A full centrifuge cup weighs 3.3 kg and has to be lifted straight out of its bucket by a gloved hand. We need a grip that folds away on top of the lid. It hangs in two upright eyes, 1.2 mm thick, with 2.8 mm holes on one level axis 38 mm above the cup's rim; their inner faces are 21.2 mm either side of the centre. Folded, it must lie within the cup's width, 68 mm either side of that axis, since the cup swings past other metal at speed. It must not come out of the eyes. It sees 121 °C steam and detergent, and 1,200 are made a year.

I bend a closed rectangle from 2.4 mm hard-drawn 304 wire, which turns freely in the 2.8 mm holes. It is 88 mm long and 32 mm high between wire centres, so there is nearly 30 mm under the grip for gloved fingers. Folded, it reaches only 33 mm from the axis, to either side.

The ends meet in the middle of the lower run, between the eyes. They are butt-welded once the eyes are on, so the handle cannot come out.

Each end of the grip carries half of 33 N, and the eyes are about 22 mm inside the corners. If the corners gave no help, the wire at an eye would see 16.5 x 22 / 1.36 = 270 MPa, far below the yield of hard-drawn wire. The corners do help, which leaves about 120 MPa by estimate at the softer weld. The corners are bent at 4 mm to the centreline, easy for the wire and for the hand.

The part in build123d (millimetres):

```python
"""Handle. Its ends are butt-welded between the eyes; the weld is drawn as a gap"""

from build123d import *

WIRE = 2.4
HANDLE_L, HANDLE_W, HANDLE_BEND, HANDLE_SEAM = 88, 32, 4, 0.2


def wire_along(path):
    with BuildPart() as wire:
        with BuildSketch(Plane(path @ 0, z_dir=path % 0)):
            Circle(WIRE / 2)
        sweep(path=path)
    return wire.part


x = HANDLE_L / 2
with BuildLine() as path:
    FilletPolyline((HANDLE_SEAM / 2, 0), (x, 0), (x, HANDLE_W), (-x, HANDLE_W), (-x, 0), (-HANDLE_SEAM / 2, 0), radius=HANDLE_BEND)

result = wire_along(path.wire())
```
